Valves and a vacuum generator ride on the front of a robot's vertical arm, and this part houses them. From the arm's face (x = 0) and the box's lower end (z = 0), the arm can take screws along y = ±37 mm. The valve unit is 90 mm wide and 72 mm deep and screws to the arm at z = 225 and 325 mm; the generator is 90 mm deep and fixed at z = 125 mm. Cables and tubes enter the arm through 25 mm grommets at z = 50 and 92 mm. A plastic cover in two halves, one above the other, together 380 mm high and 110 mm wide inside, slips over the sides from x = 100 mm. Two 4 mm aluminium plates, welded in between the sides, close the box's ends. A cable chain's bracket fixes to the +y side at x = 48 and 72, z = 40 mm. It accelerates at 11 m/s²; 300 a year.

Everything here is lifted on each cycle, so the box is 2 mm aluminium 5052-H32: about 0.7 kg, where steel would be 2 kg. The alloy bends and welds well. One laser-cut blank with two bends makes a channel 110 mm wide, 116 mm deep and 380 mm high. The sides are deeper than the back is wide, so at the second bend the first side would strike a straight punch: this bend takes a folding machine with room for the standing side, or a tall gooseneck punch.

The inside is 106 mm wide, 8 mm more than the valves on each side. The walls run 16 mm under the cover, enough for a row of fixings at x = 108 mm.

Valves and generator are screwed through the back into the arm, so the thin sheet is only clamped and carries none of their weight. Four 5.5 mm holes near the corners hold the box itself. Two 35 mm openings clear the grommets' rims.

A 2 mm wall is too thin for M4 threads, so the side holes are 5.4 mm for pressed-in nuts.

The part in CadQuery (millimetres):

```python
"""Valve box."""

import cadquery as cq

BOTH = (-1, 1)
CLEAR = {3: 3.4, 4: 4.5, 5: 5.5, 6: 6.6, 8: 9, 10: 11, 12: 13.5, 16: 17.5, 20: 22}
GROMMET_HOLE = 25
ARM_D = 90
ARM_BOSS = 16
BOX_W = 110
BOX_D = 116
BOX_H = 380
BOX_T = 2
COVER_FROM = 100
VALVES_Z, EJECTOR_Z = 275, 125
CHAIN_FOOT = 50
CLINCH_HOLE = 5.4  # for M4 self-clinching nuts

ARM_PORT_Y = (ARM_D - ARM_BOSS) / 2
BOX_SCREWS = [(i * ARM_PORT_Y, BOX_H / 2 + j * (BOX_H / 2 - 18)) for i in BOTH for j in BOTH]
VALVE_SCREWS = [(i * ARM_PORT_Y, VALVES_Z + j * 50) for i in BOTH for j in BOTH]
EJECTOR_SCREWS = [(s * ARM_PORT_Y, EJECTOR_Z) for s in BOTH]
COVER_HOLES = [(COVER_FROM + 8, z) for z in (20, BOX_H / 2 - 20)]
COVER_SCREWS = [(x, z + k * BOX_H / 2) for k in (0, 1) for x, z in COVER_HOLES]
BOX_BRACKET_SCREWS = [(40 + x, CHAIN_FOOT - 10) for x in (8, 32)]

# bent sheet, open at the front, top and bottom
inside = (
    cq.Workplane("XY", origin=(BOX_T, 0, 0))
    .box(BOX_D, BOX_W - 2 * BOX_T, BOX_H, centered=(False, True, False))
    .edges("|Z and <X")
    .fillet(BOX_T)
)
box = (
    cq.Workplane("XY")
    .box(BOX_D, BOX_W, BOX_H, centered=(False, True, False))
    .edges("|Z and <X")
    .fillet(2 * BOX_T)
    .cut(inside)
)

# back wall: clearance holes and grommets
for points, d in (
    (BOX_SCREWS, CLEAR[5]),
    (VALVE_SCREWS + EJECTOR_SCREWS, CLEAR[4]),
    ([(0, 50), (0, 92)], GROMMET_HOLE + 10),
):
    box = box.cut(cq.Workplane("YZ").pushPoints(points).circle(d / 2).extrude(BOX_T))

# side walls: the cover's nuts on both sides, the chain bracket's on the far side only
box = box.cut(
    cq.Workplane("XZ").pushPoints(COVER_SCREWS).circle(CLINCH_HOLE / 2).extrude(BOX_W / 2, both=True)
)
box = box.cut(
    cq.Workplane("XZ", origin=(0, BOX_W / 2, 0))
    .pushPoints(BOX_BRACKET_SCREWS)
    .circle(CLINCH_HOLE / 2)
    .extrude(BOX_T)
)

result = box
```
